- Carries one end of a conveyor rail that slides sideways to suit the board's width, and takes the push of the width screw.
- Datum: the axis of a fixed 20 mm guide shaft, and the back face of the rail plate.
- Ball bush on that shaft: 32 mm outside, 42 mm long, starting at the plate's face. Its far end meets a stop collar.
- Width screw: parallel, 47 mm below. Its bronze nut has a 24 mm body and a flange on the plate side, with two M5 screws at ±18 mm.
- Rail plate: two M5 threads, at (-18, +17) and (+18, -17) mm from the shaft, right and up as seen from the plate toward the block. Screws come from behind.
- Room: the machine's deck is 75 mm below the shaft.
- Load: under 100 N. Indoors. 800 a year.

What matters here is that the shaft and the screw run parallel; if not, the rail stiffens as it travels. Both seats are therefore bored in one piece of aluminium 6061 in one holding, with the block milled round them.

The block is 42 mm deep, the length of the bush, so the bush is supported all along and still reaches its stop. Its seat is 31.98 mm for a press fit. The nut's 24 mm bore lies 47 mm below, with 19 mm of metal between the two.

A width of 48 mm leaves 8 mm of wall beside the bush. The rail's screws sit on a diagonal, where 6 mm remains between each 5.5 mm hole and the bush seat.

The block ends 68 mm below the shaft, 7 mm above the deck. Two M5 threads, 14 mm deep, take the nut's flange on the front face. The four edges parallel to the shaft are rounded at 3 mm.

The model, in OpenSCAD:

```openscad
// Rail carrier. The origin is on the guide shaft's axis, in the face that meets the rail plate.
//
// Z, here called UP, points along the shaft to the plate; Y is up in the machine.

$fn = 96;
eps = 0.01;

PITCH_M5 = 0.8;
CLEAR_M5 = 5.5;
LEAD_IN = 0.5;
BUSH_GRIP = 0.02;
SHAFT_Z = 850;
SCREW_Z = 803;
CARRIER_W = 48;
CARRIER_ZS = [782, 876];
CARRIER_R = 3;
CARRIER_SCREWS = [[-18, 17], [18, -17]];  // about the shaft
BUSH_D = 32;  // LM20UU
BUSH_L = 42;
NUT_D = 24;
NUT_SCREW_X = 18;

nut = SCREW_Z - SHAFT_Z;
through = BUSH_L + eps;

// Holes down from points on the top face.
module drilled(points, d, depth)
    for (p = points)
        translate([p[0], p[1], -depth])
            cylinder(d = d, h = depth + eps);

// Blind threads, with the tap drill two pitches deeper.
module tapped(points, d, pitch, depth) {
    drilled(points, d, depth);
    drilled(points, d - pitch, depth + 2 * pitch);
}

module countersunk(points, d, top) {
    depth = (top - d) / 2;
    for (p = points)
        translate([p[0], p[1], -depth])
            cylinder(r1 = d / 2, r2 = top / 2 + eps, h = depth + eps);
}

// Bored fits with a lead-in.
module seat(points, d, depth) {
    drilled(points, d, depth);
    countersunk(points, d, d + 2 * LEAD_IN);
}

module block()
    translate([0, 0, -BUSH_L])
        linear_extrude(BUSH_L)
            offset(r = CARRIER_R) offset(delta = -CARRIER_R)
                translate([-CARRIER_W / 2, CARRIER_ZS[0] - SHAFT_Z])
                    square([CARRIER_W, CARRIER_ZS[1] - CARRIER_ZS[0]]);

difference() {
    block();
    seat([[0, 0]], BUSH_D - BUSH_GRIP, through);
    seat([[0, nut]], NUT_D, through);
    drilled(CARRIER_SCREWS, CLEAR_M5, through);
    tapped([for (s = [-1, 1]) [s * NUT_SCREW_X, nut]], 5, PITCH_M5, 14);
}
```
